- Closes the right cheek of a robot's shoulder, over a bearing stub and the main harness. It comes off for service.
- Axes: x forward, y left from the robot's middle, z up from its foot. The shoulder axis is at z 330.
- The cheek has a flat seat at y -69 in a recess: radius 45.3 about the shoulder axis, a straight back at x -45.3, a foot at z 241.7, and a hollow front edge.
- M3 threads in the seat at (x, z) 18, 259; -37, 259; and 13, 365.2.
- Under it, the harness reaches out to y -72.
- Room: nothing beyond y -100.
- The public sees it, in white. Indoors, IP40, wiped by hand; no load but a leaning hand.
- 3,000 a year.

A white, crowned lid at this number is a moulding. PC-ABS V0 is coloured through, so it needs no paint and scratches show less. The wall is 2.5 mm.

The rim follows the recess with 0.3 mm of gap all round, and the side walls draw at 1°. The outside carries on the column's own crown and reaches y -87.5 at the shoulder axis. That leaves about 11 mm between the harness and the inside.

Three screws sit in wells 6.4 mm wide, so their heads stay below the surface. Each well stands in a boss with about 1.5 mm of wall, which bears on the cheek's seat. The top boss lies close to the round edge. I tie it to the side wall, because a thin gap there would be a weak blade of steel in the mould. The two low bosses are tied in the same way: free, they would stand only 0.65 mm from the front wall and 0.8 mm from the back one. Each tie fills its gap 8 mm wide.

CAD program (CadQuery, mm):

```python
"""Right column cover."""

import math
import cadquery as cq

A2_HEIGHT = 330
DRAFT = 2
COLUMN_FOOT = 222
COLUMN_ROWS = (
    (COLUMN_FOOT - 3, -78, 78, 78, 76, 76, 76, 68),
    (227, -77, 75.5, 77.5, 72, 72, 70, 69),
    (240, -69, 58, 77, 72, 54, 34, 75),
    (254, -61, 43, 78, 80, 38, 14, 76),
    (273, -57, 39.5, 81.5, 100, 30, 7, 74),
    (303, -55.5, 49.5, 86, 115, 30, 6, 70),
    (A2_HEIGHT, -55.5, 55.5, 87.5, 120, 30, 6, 68),
)
COLUMN_ANGLES = (4, 18, 30)
ROW_STEP = 7
CLEAR = {2.5: 2.9, 3: 3.4, 4: 4.5, 5: 5.5, 8: 9}
COLUMN_SEAM = 69
COLUMN_COVER_RADIUS = 45
COLUMN_COVER_FOOT = ((25, 272), (27, 242), (-45, 242))
COLUMN_TOP_SCREW = (13, A2_HEIGHT + 35.2)
COLUMN_LOW_SCREWS = ((18, 259), (-37, 259))
COLUMN_LOW_TIES = ((23.3, 259), (-42.5, 259))  # on the inside of the front and back walls


def section(at, back, front, half, radii, angles):
    """A link's cross-section: tangent arcs for face, knuckle, bevel, corner and crowned side, drafted from y = 0."""
    turns = [math.radians(a) for a in (DRAFT, *angles, 90)]
    runs = [cq.Vector(math.cos(b) - math.cos(a), math.sin(b) - math.sin(a)) for a, b in zip(turns, turns[1:])]
    depth, centre = (front - back) / 2, (front + back) / 2
    rest = cq.Vector(-depth, half)
    for run, r in zip(runs[1:], radii):
        rest = rest - run * r
    span = runs[0].cross(runs[-1]).z
    radii = (rest.cross(runs[-1]).z / span, *radii, runs[0].cross(rest).z / span)
    quarter = [cq.Vector(depth, 0)]
    for r, a, b in zip(radii, turns, turns[1:]):
        hub = quarter[-1] - cq.Vector(math.cos(a), math.sin(a)) * r
        quarter += [hub + cq.Vector(math.cos(t), math.sin(t)) * r for t in ((a + b) / 2, b)]
    flank = [(p.x, p.y) for p in quarter[:-2]]
    side = [*flank, (0, half), *((-x, y) for x, y in flank[::-1])]
    points = [cq.Vector(centre + x, y, at) for x, y in side + [(x, -y) for x, y in side[-2::-1]]]
    return cq.Wire.assembleEdges([cq.Edge.makeThreePointArc(*points[k:k + 3]) for k in range(0, len(points) - 1, 2)])


def evened(rows):
    """Rows at even steps, on curves that pass through the given ones, start and end level, and never overshoot."""
    rates = [[(v - u) / (b[0] - a[0]) for u, v in zip(a, b)] for a, b in zip(rows, rows[1:])]
    level = [1] + [0] * (len(rows[0]) - 1)
    slopes = [level, *([2 * p * q / (p + q) if p * q > 0 else 0 for p, q in zip(a, b)] for a, b in zip(rates, rates[1:])), level]
    length = rows[-1][0] - rows[0][0]
    count, out = math.ceil(length / ROW_STEP), []
    for i in range(count + 1):
        at = rows[0][0] + length * i / count
        k = max(n for n in range(len(rows) - 1) if rows[n][0] <= at)
        h = rows[k + 1][0] - rows[k][0]
        t = (at - rows[k][0]) / h
        out.append([(1 + 2 * t) * (1 - t) ** 2 * a + t * (1 - t) ** 2 * h * p + t * t * (3 - 2 * t) * b + t * t * (t - 1) * h * q
                    for a, b, p, q in zip(rows[k], rows[k + 1], slopes[k], slopes[k + 1])])
    return out


def skin(wall=0):
    """The column's outer body, lofted through its rows and closed by a barrel about A2; with wall, the room inside."""
    rows, wires = evened(COLUMN_ROWS), []
    for k, (at, back, front, half, *radii, crown) in enumerate(rows):
        before, after = rows[max(k - 1, 0)], rows[min(k + 1, len(rows) - 1)]
        inset = [wall * math.hypot(1, (after[i] - before[i]) / (after[0] - before[0]) * (0 < k < len(rows) - 1)) for i in (1, 2, 3)]
        radii = [max(r - max(inset), 2) for r in radii]
        wires.append(section(at, back + inset[0], front - inset[1], half - inset[2], radii, (*COLUMN_ANGLES, crown)))
    front_half = cq.Solid.makeBox(100, 200, 2, cq.Vector(0, -100, A2_HEIGHT - 1))
    half_face = cq.Face.makeFromWires(wires[-1]).intersect(front_half).Faces()[0]
    barrel = cq.Solid.revolve(half_face, 180, cq.Vector(0, 0, A2_HEIGHT), cq.Vector(0, -1, A2_HEIGHT))
    return cq.Workplane(obj=cq.Solid.makeLoft(wires)).union(cq.Workplane(obj=barrel))


def rod(x, z, d, length, draft):
    """A round boss that rises from the seam and widens by its draft."""
    return cq.Workplane(obj=cq.Solid.makeCone(
        d / 2, d / 2 + length * math.tan(math.radians(draft)), length,
        cq.Vector(x, -COLUMN_SEAM, z), cq.Vector(0, -1, 0)))


def column_cover_outline():
    """In x and z: round about A2, with a straight back and a hollow front."""
    radius = COLUMN_COVER_RADIUS
    knee, toe, heel = COLUMN_COVER_FOOT
    dx, dz = knee[0], knee[1] - A2_HEIGHT
    angle = math.atan2(dz, dx) + math.acos(radius / math.hypot(dx, dz))
    tangent = (radius * math.cos(angle), A2_HEIGHT + radius * math.sin(angle))
    return (
        cq.Sketch()
        .arc(tangent, (0, A2_HEIGHT + radius), (-radius, A2_HEIGHT))
        .segment((-radius, A2_HEIGHT), heel)
        .segment(heel, toe)
        .segment(toe, knee)
        .segment(knee, tangent)
        .assemble()
        .vertices(cq.NearestToPointSelector((*knee, 0)))
        .fillet(50)
        .reset()
        .vertices("<Y")
        .fillet(10)
        .reset()
    )


COVER_WALL = 2.5
WELL = {3: 6.4, 4: 8.6}
COVER_SCREWS = [(p, 2, 3) for p in COLUMN_LOW_SCREWS] + [(COLUMN_TOP_SCREW, 6, 3)]


def drafted(outline, draft):
    return cq.Workplane("XZ", origin=(0, -COLUMN_SEAM, 0)).placeSketch(outline).extrude(25, taper=draft)


def cover_outside():
    """The cover as a solid, with its screw wells."""
    body = skin().intersect(drafted(column_cover_outline(), 1))
    for (x, z), head, d in COVER_SCREWS:
        well = (
            cq.Workplane("XY", origin=(x, -COLUMN_SEAM, z))
            .polyline([
                (0, 1),
                (CLEAR[d] / 2, 1),
                (CLEAR[d] / 2 + 0.1, -head),
                (WELL[d] / 2, -head),
                (WELL[d] / 2 + 0.3, -head - 20),
                (0, -head - 20),
            ])
            .close()
            .revolve(360, (0, 0), (0, 1))
        )
        body = body.cut(well)
    return body


def cover_room():
    """The hollow under the cover, less its screw bosses."""
    outline = column_cover_outline().wires().offset(-COVER_WALL, mode="i").reset()
    room = skin(COVER_WALL).intersect(drafted(outline, 1))
    x, z = COLUMN_TOP_SCREW
    room = room.cut(rod(1.12 * x, A2_HEIGHT + 1.12 * (z - A2_HEIGHT), 8, 25, 1))  # ties the top boss to the wall
    for x, z in COLUMN_LOW_TIES:  # and the low bosses to theirs
        room = room.cut(rod(x, z, 8, 25, 1))
    for (x, z), head, d in COVER_SCREWS:
        room = room.cut(rod(x, z, WELL[d] + 3, 25, 1))
    return room


result = cover_outside().cut(cover_room())
```
